We need the outer end of a small drone's right wing, 100 a year. It closes the wing and rounds it off. x runs aft from the nose, y outboard, z up from the floor, all in mm.

- The wing ends at y 355 with a section from x 213 to 338.2, 15 thick.
- That face has two holes for locating, 3 deep and open to the hollow wing behind: a round one of 4.3 at x 235, z 90.2, and a slot 4.3 high and 5.5 along the chord at x 290, z 90.7.
- It also has a slot of 42 x 8.5 round x 262.5, z 90.9, which let the wing's powder out, and the 1.8 hole of the aileron's hinge rod at x 317.3, z 89.7. The rod goes in through that hole and ends 3 behind the face. It must stay free to slide further in, so glue must stay out of the hole.
- The wing's trailing edge comes forward by 0.12 per mm of span, and the line should carry on.
- The aircraft may not be wider than 900 overall.
- Lift on this piece is about 1.4 N in a 5 g pull-out. It also gets knocked on van shelves.
- Dry weather, -10 to 60 °C.

With so little lift to carry, the joint only has to locate the piece while glue sets. Two pegs of 4 mm stand 4 mm proud of the root face. The front one finds the round hole, and the rear one sits in the slot and sets the incidence.

The shape adds 35 mm of span, to y 390, which keeps the aircraft at 780 mm overall. The leading edge sweeps back from x 213 to 292 in a curve, so a knock glances off instead of meeting a square corner. Thickness falls from 15 to 1.5 mm, counting what the blunt trailing edge adds, while the section rises by 5.7 mm, so most of the thinning comes off the underside.

A hollow double-curved shell suits sintered PA12, with a wall of about 0.8 mm. The root face is closed except for a slot of 42 x 8.5 mm, through which the powder leaves. It lies on the wing's own slot of that size. The rest of that face stays as area for glue, except the spot over the hinge rod's hole, which is left dry.

The model, in build123d:

```python
"""Wing tip right."""

import math
from build123d import *

SKIN = 0.8  # wall of wings and tail
EDGE = 0.9  # thickness of trailing edges
WING_Z = 88.5
WING_LE, WING_TE, WING_TAPER = 213, 380.8, 0.12  # the trailing edge comes forward by WING_TAPER a mm of span
WING_THICK, WING_CAMBER = 0.12, 0.02
TIP_Y = 355
WING_TIP = [(TIP_Y, WING_LE, 15, 0), (360, 214, 14.6, 0.1), (365, 216.7, 13.8, 0.4), (370, 221.3, 12.6, 0.9), (375, 228.3, 10.9, 1.7), (380, 239, 8.6, 2.7),
            (384, 251.5, 6.2, 3.7), (387, 265, 4, 4.6), (389, 279, 2.3, 5.3), (390, 292, 1.2, 5.7)]  # y, leading edge, thickness, rise


def between(a, b, share):
    return a + (b - a) * share


def foil_heights(share, thick):
    """Camber and half thickness of the wing section at a share of its chord."""
    camber = thick * WING_CAMBER / WING_THICK * (1 - ((share - 0.4) / (0.4 if share < 0.4 else 0.6)) ** 2)
    half = 5 * thick * (0.2969 * math.sqrt(share) - 0.126 * share - 0.3516 * share**2 + 0.2843 * share**3 - 0.1036 * share**4)
    return camber, half + EDGE / 2 * share


def foil(y, nose, tail, thick, wall=0.0, rise=0.0):
    """The wing section at y; with a wall, the room inside it."""
    end = 1.0
    while wall and foil_heights(end, thick)[1] < wall + 0.6:
        end -= 0.002

    points = []
    for step in range(-13, 14):
        share = end * (1 - math.cos(step * math.pi / 26))
        camber, half = foil_heights(share, thick)
        x = between(nose, tail, share)
        if wall:
            x += 1.5 * wall * max(1 - share / 0.3, 0) ** 2
            half -= 1.02 * wall * (math.tanh(half / (1.3 * wall)) if share < 0.3 else 1)
        points.append(Vector(x, y, WING_Z + rise + camber + math.copysign(half, step)))
    return Wire([Edge.make_spline(points, parameters=list(range(27))), Edge.make_line(points[-1], points[0])])


def wing_te(y):
    return WING_TE - WING_TAPER * abs(y)


def wing_heights(x, y):
    """Height of the wing's middle at a place, and its half thickness there."""
    chord = wing_te(y) - WING_LE
    camber, half = foil_heights((x - WING_LE) / chord, WING_THICK * chord)
    return WING_Z + camber, half


def wing_tip(wall=0.0):
    rows = [(TIP_Y + 1.1 * wall, *WING_TIP[0][1:]), *WING_TIP[1:7]] if wall else WING_TIP
    return Solid.make_loft([foil(y, nose + wall * (y - TIP_Y) / 8, wing_te(y), thick, wall * (1 + (y - TIP_Y) / 120), rise) for y, nose, thick, rise in rows])


def span_plane(y, z=0.0):
    """A rib's plane: sketch x runs aft, sketch y up from z, and the normal points to the left."""
    return Plane((0, y, z), x_dir=(1, 0, 0), z_dir=(0, -1, 0))


TIP_PEGS, PEG = (235, 290), (4, 4.5)
TIP_WINDOW_AT, TIP_WINDOW = (sum(TIP_PEGS) / 2, WING_Z + 2.4), (42, 8.5)


def finished(builder):
    """The piece as one solid."""
    return builder.part.solids().sort_by(SortBy.VOLUME)[-1].fix()


with BuildPart() as tip:
    add(wing_tip(), clean=False)
    add(wing_tip(SKIN), mode=Mode.SUBTRACT, clean=False)
    with BuildSketch(span_plane(TIP_Y + 0.5)):  # locating pegs
        with Locations(*[(x, wing_heights(x, TIP_Y)[0]) for x in TIP_PEGS]):
            Circle(PEG[0] / 2)
    extrude(amount=PEG[1], clean=False)
    with BuildSketch(span_plane(TIP_Y + 2)), Locations(TIP_WINDOW_AT):  # lets the powder out
        SlotOverall(*TIP_WINDOW)
    extrude(amount=3, mode=Mode.SUBTRACT, clean=False)

result = finished(tip)
```
